- Last wheel of a steering gearbox; it turns a 10 mm steel column that passes through it.
- Datum: its axis, with z = 0 at the case's joint and + to the front.
- Driven by a nylon pinion, 14 teeth, module 1.25, 20°, shifted out by 0.35 modules, 45.6 mm away, z = 30 to 44, its teeth narrowing 0.6° a side to the front. It must turn 4.2 times slower.
- Front bearing: a 61 mm bore, z = 44 to 54.5, narrowing 0.6° a side to the front. Rear bearing: a 17.6 mm bore from z = -9.2 to -28, narrowing 0.6° a side.
- A 17 mm shaft circlip with a 1 mm shim bears on the rear bearing's end.
- A drive disc, fixed to the column by a cross pin, drops in from the front to z = 52: 49.4 mm across, thirteen 5 mm ribs reaching 54.4 mm, and one wide key.
- An M4 bolt crosses column and gear at z = -38, square to the middle of the disc's key.
- A 57.5 mm wheel turns on the pinion's axis, z = 19 to 28.
- 5 N m; 200 N forward through the bolt; damp air. Make 50,000 a year.

Nylon would grow in damp air and close up both bearings, so this gear is acetal, which also runs well on the nylon pinion. It has 59 teeth, 12 mm wide, shifted inward to suit the pinion. 5 N m puts 136 N on them.

One moulding joins ring, wheel and tail. The ring runs 60.4 mm across in the front bearing and has a socket for the disc. The hub, about 22 mm across, passes beside the neighbouring wheel and ends in a shoulder that takes a pull on the column. The tail tapers with its bearing and runs on to z = -45.

The circlip's groove is 16.2 mm across; 200 N presses its wall with about 11 MPa. The bolt's slot is 1.4 mm longer than it is wide, to take up scatter along the column, and has flat seats 14 mm apart. Two slides form groove and slot. The back is cored, with six ribs from hub to ring.

The model, in CadQuery:

```python
"""Output gear."""

from math import acos, asin, atan2, cos, degrees, pi, radians, sin, tan
import cadquery as cq


def polar(r, angle, start=cq.Vector(0, 0, 0)):
    return start + cq.Vector(r * cos(radians(angle)), r * sin(radians(angle)), 0)


MESH_4 = (1.25, 14, 59, 1.1)
PRESSURE_ANGLE, SHIFT, BACKLASH = 20, 0.35, 0.2  # shift and backlash in modules; pinions are shifted outward, wheels inward
PINION_ADDENDUM, TIP_CLEARANCE = 0.95, 0.3
TOOTH_DRAFT = 0.6  # a wheel and its pinion taper opposite ways, so that their flanks lie parallel
RIM = 2.2
OUTPUT_WHEEL_Z = (31, 43)
WALL, RIB, DRAFT, FINE_DRAFT = 2.5, 1.4, 1.5, 0.6
INSIDE_R = 0.8
RING_R, RING_TOP, RING_FLOOR, RING_EDGE = 30.2, 65.5, 52, 1.2
FLUTES, FLUTE_ROOT_R, FLUTE_HALF_ANGLE, FLUTE_EDGE = 16, 27.3, 6.5, 2
DISC_R, DISC_RIB_R, DISC_RIB_D, DISC_KEY_ANGLE, DISC_PLAY = 24.7, 27.2, 5, 30, 0.2
DISC_BLEND = 0.8
HUB_R, TAIL_SHOULDER, TAIL_END, TAIL_FLOAT = 10.5, -9, -45, 0.2
REAR_BEARING_END = -28
BOLT_Z = -38
BOLT_SEAT = 7
BOLT_SPOT_D = 9
BOLT_SLOT = 1.4  # along the column: it takes up the scatter between pin and bolt
TAIL_D, TAIL_PLAY, SHIM_D, SHIM_T = 17, 0.1, 24, 1  # DIN 988
CIRCLIP_GROOVE, CIRCLIP_SLOT, CIRCLIP_T = 16.2, 1.1, 1  # DIN 471: the groove's diameter and width, and the ring's thickness
SHIM_Z = REAR_BEARING_END - TAIL_FLOAT - SHIM_T
CIRCLIP_Z = SHIM_Z - CIRCLIP_T
TAIL_R = (TAIL_D - TAIL_PLAY) / 2 + (TAIL_SHOULDER - SHIM_Z) * tan(radians(FINE_DRAFT))  # at the shoulder
COLUMN_D = 10
COLUMN_PLAY = 0.3
BOLT_HOLE_D = 4.2


def slope(angle):
    return tan(radians(angle))


def arc(r, start, end, centre=cq.Vector(0, 0, 0)):
    """An arc about centre between two angles."""
    return cq.Edge.makeThreePointArc(*[polar(r, angle, centre) for angle in (start, (start + end) / 2, end)])


def turned(*profile):
    """A body of revolution about Z from (radius, z) corners."""
    return cq.Workplane("XZ").polyline(profile).close().revolve(360, (0, 0), (0, 1))


def post(d, z0, z1, angle=FINE_DRAFT):
    """A round boss or hole, d across at z0, narrowing toward z1."""
    return turned((0, z0), (d / 2, z0), (d / 2 - abs(z1 - z0) * slope(angle), z1), (0, z1))


def ruled(bottom, top, z0, z1):
    """A solid between an outline at z0 and another at z1."""
    wires = [wire.moved(cq.Location(cq.Vector(0, 0, z))) for wire, z in ((bottom, z0), (top, z1))]
    return cq.Workplane(obj=cq.Solid.makeLoft(wires, True))


def rib(r0, r1, angle, z0, z1, width=RIB):
    """A radial rib, narrowing toward z1."""
    inset = abs(z1 - z0) * slope(FINE_DRAFT)
    return (
        cq.Workplane("XY", origin=((r0 + r1) / 2, 0, z0))
        .rect(r1 - r0, width)
        .workplane(offset=z1 - z0)
        .rect(r1 - r0 - 2 * inset, width - 2 * inset)
        .loft(ruled=True)
        .rotate((0, 0, 0), (0, 0, 1), angle)
    )


def gear_sizes(mesh):
    """Module, teeth, shift and root radius of the mesh's wheel."""
    module, teeth, shift = mesh[0], mesh[2], -SHIFT
    dedendum = PINION_ADDENDUM + TIP_CLEARANCE
    return module, teeth, shift, module * (teeth / 2 + shift - dedendum)


def tooth_outline(mesh, thin=0.0):
    """Involute teeth with round roots, one of them on +X; thin comes off all round."""
    module, teeth, shift, root = gear_sizes(mesh)
    pitch, angle = module * teeth / 2, radians(PRESSURE_ANGLE)
    base, tip = pitch * cos(angle), pitch + module * (mesh[3] + shift) - thin
    foot = max(base, root + 0.3 * module)

    def half_tooth(r):
        roll = acos(min(base / r, 1))
        return degrees((pi / 2 + 2 * shift * tan(angle)) / teeth + tan(angle) - angle - tan(roll) + roll - BACKLASH * module / 4 / pitch - thin / base)

    radii = [foot + (tip - foot) * share for share in (0, 0.15, 0.4, 0.7, 1)]
    edges = []
    for k in range(teeth):
        at, step = 360 * k / teeth, 360 / teeth
        up, down = [polar(r, at - half_tooth(r)) for r in radii], [polar(r, at + half_tooth(r)) for r in radii[::-1]]
        edges += [
            cq.Edge.makeSpline(up, parameters=[0, 0.15, 0.4, 0.7, 1]),
            cq.Edge.makeThreePointArc(up[-1], polar(tip, at), down[0]),
            cq.Edge.makeSpline(down, parameters=[0, 0.3, 0.6, 0.85, 1]),
            cq.Edge.makeThreePointArc(down[-1], polar(root - thin, at + step / 2), polar(foot, at + step - half_tooth(foot))),
        ]
    return cq.Wire.assembleEdges(edges)


def toothed(mesh, z0, z1):
    """A solid wheel from z0 to z1, with draft toward z1 and its true thickness at the middle."""
    thin = abs(z1 - z0) / 2 * slope(TOOTH_DRAFT)
    return ruled(tooth_outline(mesh, -thin), tooth_outline(mesh, thin), z0, z1)


def dish(r, mouth, floor):
    """A round pocket with draft and a radius at its floor."""
    return post(2 * r, mouth, floor, DRAFT).faces(">Z").edges().fillet(INSIDE_R)


def disc_outline(play=0.0):
    """Thirteen round ribs and one wide key; with play, the socket in the ring."""
    step, r = 360 / FLUTES, DISC_RIB_R - DISC_RIB_D / 2
    end = DISC_KEY_ANGLE - degrees(DISC_RIB_D / 2 / r)
    disc_r, rib_r, blend = DISC_R + play, DISC_RIB_D / 2 + play, DISC_BLEND - play
    # The blend's centre, as seen from the disc's centre and from the rib's
    blend_at = disc_r + blend
    near = degrees(acos((blend_at**2 + r**2 - (rib_r + blend) ** 2) / (2 * blend_at * r)))
    centre = polar(blend_at, near)
    turn = degrees(atan2(centre.y, centre.x - r))

    ribs = [(-end, end)] + [(step * k, step * k) for k in range(2, FLUTES - 1)]
    edges = []
    for (first, last), (following, _) in zip(ribs, ribs[1:] + [(360 - end, 360 + end)]):
        if first == last:
            edges.append(arc(rib_r, first - turn, first + turn, polar(r, first)))
        else:
            edges += [
                arc(rib_r, first - turn, first, polar(r, first)),
                arc(r + rib_r, first, last),
                arc(rib_r, last, last + turn, polar(r, last)),
            ]
        edges += [
            arc(blend, last + turn + 180, last + near + 180, polar(blend_at, last + near)),
            arc(disc_r, last + near, following - near),
            arc(blend, following - near + 180, following - turn + 180, polar(blend_at, following - near)),
        ]
    return cq.Wire.assembleEdges(edges)


def flute_outline(inset=0.0):
    """The ring's outside: a flute between each two ribs of the disc; inset comes off all round."""
    step, crest = 360 / FLUTES, RING_R - 0.3
    flutes = [step * (k + 0.5) for k in range(1, FLUTES - 1)]
    corner = polar(crest, FLUTE_HALF_ANGLE)
    flank = atan2(corner.y, corner.x - FLUTE_ROOT_R)
    # Centres of the rounding at the flute's root and at its edges
    root_at, edge_at = FLUTE_ROOT_R + FLUTE_EDGE / sin(flank), crest - FLUTE_EDGE
    turn = degrees(flank + asin((FLUTE_EDGE - FLUTE_ROOT_R * sin(flank)) / edge_at))
    flank = degrees(flank)

    edges = []
    for at, following in zip(flutes, flutes[1:] + [flutes[0] + 360]):
        before = arc(FLUTE_EDGE - inset, at - turn, at + 90 - flank, polar(edge_at, at - turn))
        root = arc(FLUTE_EDGE + inset, at + 270 - flank, at + 90 + flank, polar(root_at, at))
        after = arc(FLUTE_EDGE - inset, at + flank - 90, at + turn, polar(edge_at, at + turn))
        edges += [
            before,
            cq.Edge.makeLine(before.endPoint(), root.startPoint()),
            root,
            cq.Edge.makeLine(root.endPoint(), after.startPoint()),
            after,
            arc(crest - inset, at + turn, following - turn),
        ]
    return cq.Wire.assembleEdges(edges)


def bolt_core():
    """The tail's slot for the lock bolt, with a flat seat at each end"""
    core = (
        cq.Workplane("XZ", origin=(0, 0, BOLT_Z))
        .slot2D(BOLT_SLOT + BOLT_HOLE_D, BOLT_HOLE_D, 90)
        .extrude(2 * HUB_R, both=True)
    )
    for side in (1, -1):
        core = core.union(
            cq.Workplane("XZ", origin=(0, -side * BOLT_SEAT, BOLT_Z))
            .slot2D(BOLT_SLOT + BOLT_SPOT_D, BOLT_SPOT_D, 90)
            .extrude(side * HUB_R)
        )
    return core


back, front = OUTPUT_WHEEL_Z
rim, under = gear_sizes(MESH_4)[3] - RIM - 0.4, RING_FLOOR - WALL
bore = COLUMN_D + COLUMN_PLAY
ring_inset = (RING_TOP - RING_FLOOR) * slope(FINE_DRAFT)

ring = ruled(flute_outline(), flute_outline(ring_inset), RING_FLOOR, RING_TOP).faces(">Z").edges().fillet(RING_EDGE)
socket = ruled(disc_outline(DISC_PLAY), disc_outline(DISC_PLAY - ring_inset), RING_TOP, RING_FLOOR)
gear = toothed(MESH_4, front, back).union(post(2 * RING_R, front, RING_FLOOR)).union(ring).cut(socket)

# Cored back, hub and tail
gear = (
    gear.cut(dish(rim, back, front - WALL))
    .cut(dish(RING_R - WALL, front - WALL, under))
    .union(post(2 * HUB_R + 1.4, under, TAIL_SHOULDER))
    .union(post(2 * TAIL_R, TAIL_SHOULDER, TAIL_END))
    .faces("<Z")
    .edges()
    .chamfer(0.5)
)
gear = gear.cut(
    cq.Workplane("XY", origin=(0, 0, CIRCLIP_Z)).circle(SHIM_D / 2).circle(CIRCLIP_GROOVE / 2).extrude(CIRCLIP_SLOT)
)
for angle in range(0, 360, 60):
    gear = gear.union(rib(HUB_R - 1, RING_R - 1.5, angle, under + 1, front - WALL + 0.5))
gear = gear.cut(
    turned(
        (0, RING_FLOOR),
        (HUB_R - WALL + 0.7, RING_FLOOR),
        (HUB_R - WALL, TAIL_SHOULDER + 2 * WALL),
        (bore / 2 + 0.4, TAIL_SHOULDER + 0.5),
        (bore / 2, TAIL_END),
        (0, TAIL_END),
    )
).cut(bolt_core())

result = gear
```
